At 7,500 rpm and up to 14.8 mN m at stall, this gear takes the drive from a robot vacuum's wheel motor to a 38-tooth acetal wheel of module 0.5, 13 mm away, whose teeth have a profile shift of -0.3. Measured from the end of the motor's 2 mm shaft, which is knurled to 2.06 mm, the wheel's teeth lie between 0.6 and 3.6 mm and the motor's front boss begins at 6.2 mm. The stage must reduce 2.71 to 1 in greased, enclosed running, and 400,000 pieces are needed a year.

A reduction of 2.71 from 38 teeth gives 14 teeth. Uncorrected, that few would be undercut at 20°, so the profile is shifted by +0.3, which also matches the wheel and keeps the 13 mm centres.

The gear is pressed on the shaft, and a metal bore keeps its grip on the knurl where plastic would relax. I use free-cutting brass: turned, reamed to 2.0 mm and parted from bar, then hobbed. The knurl gives 0.06 mm of interference, and 2 mm of brass remains between bore and tooth root.

It is 5 mm long. Set flush with the shaft's end, it covers the wheel's 3 mm face with margin on both sides and stays 1.2 mm off the motor's boss. The tooth load is only 14.8 / 3.5 = 4.2 N. A 0.2 mm chamfer at the motor's end of the bore leads the shaft in.

The part in CadQuery (millimetres):

```python
"""Pinion."""

import math
import cadquery as cq


def polar(radius, angle):
    return (radius * math.cos(math.radians(angle)), radius * math.sin(math.radians(angle)))


PINION_TEETH, PINION_SHIFT, PRESSURE_ANGLE = 14, 0.3, 20
MODULES = (0.5, 0.6, 0.7, 0.8)
BACKLASH = 0.08  # off each gear's tooth, in modules
PINION_LENGTH = 5
PINION_CHAMFER = 0.2
SHAFT_D = 2


def root_radius(module, teeth, shift):
    return module * (teeth / 2 - 1.25 + shift)


def tip_radius(module, teeth, shift):
    return module * (teeth / 2 + 1 + shift)


def gear_outline(module, teeth, shift):
    """Involute teeth with round roots; the first tooth points along +X."""
    pressure = math.radians(PRESSURE_ANGLE)
    base, tip, root = module * teeth / 2 * math.cos(pressure), tip_radius(module, teeth, shift), root_radius(module, teeth, shift)
    at_base = (math.pi / 2 + 2 * shift * math.tan(pressure) - BACKLASH) / teeth + math.tan(pressure) - pressure
    foot = max(base * 1.001, root + 0.35 * module)
    rolls = [math.acos(base / (foot + (tip - foot) * part**1.5)) for part in (0, 0.25, 0.5, 0.75, 1)]
    flank = [(base / math.cos(roll), math.degrees(at_base - math.tan(roll) + roll)) for roll in rolls]
    pitch = 360 / teeth
    outline = cq.Workplane("XY").moveTo(*polar(foot, -flank[0][1]))
    for angle in (k * pitch for k in range(teeth)):
        rise = [polar(r, angle - half) for r, half in flank]
        fall = [polar(r, angle + half) for r, half in flank[::-1]]
        outline = (
            outline.spline(rise[1:], includeCurrent=True)
            .threePointArc(polar(tip, angle), fall[0])
            .spline(fall[1:], includeCurrent=True)
            .threePointArc(polar(root, angle + pitch / 2), polar(foot, angle + pitch - flank[0][1]))
        )
    return outline.close()


def pinion_outline(stage):
    return gear_outline(MODULES[stage], PINION_TEETH, PINION_SHIFT)


pinion = (
    pinion_outline(0)
    .extrude(PINION_LENGTH)
    .faces(">Z")
    .workplane(origin=(0, 0, PINION_LENGTH))
    .hole(SHAFT_D)
    .edges(cq.selectors.NearestToPointSelector((0, 0, PINION_LENGTH)))
    .chamfer(PINION_CHAMFER)
)

result = pinion
```
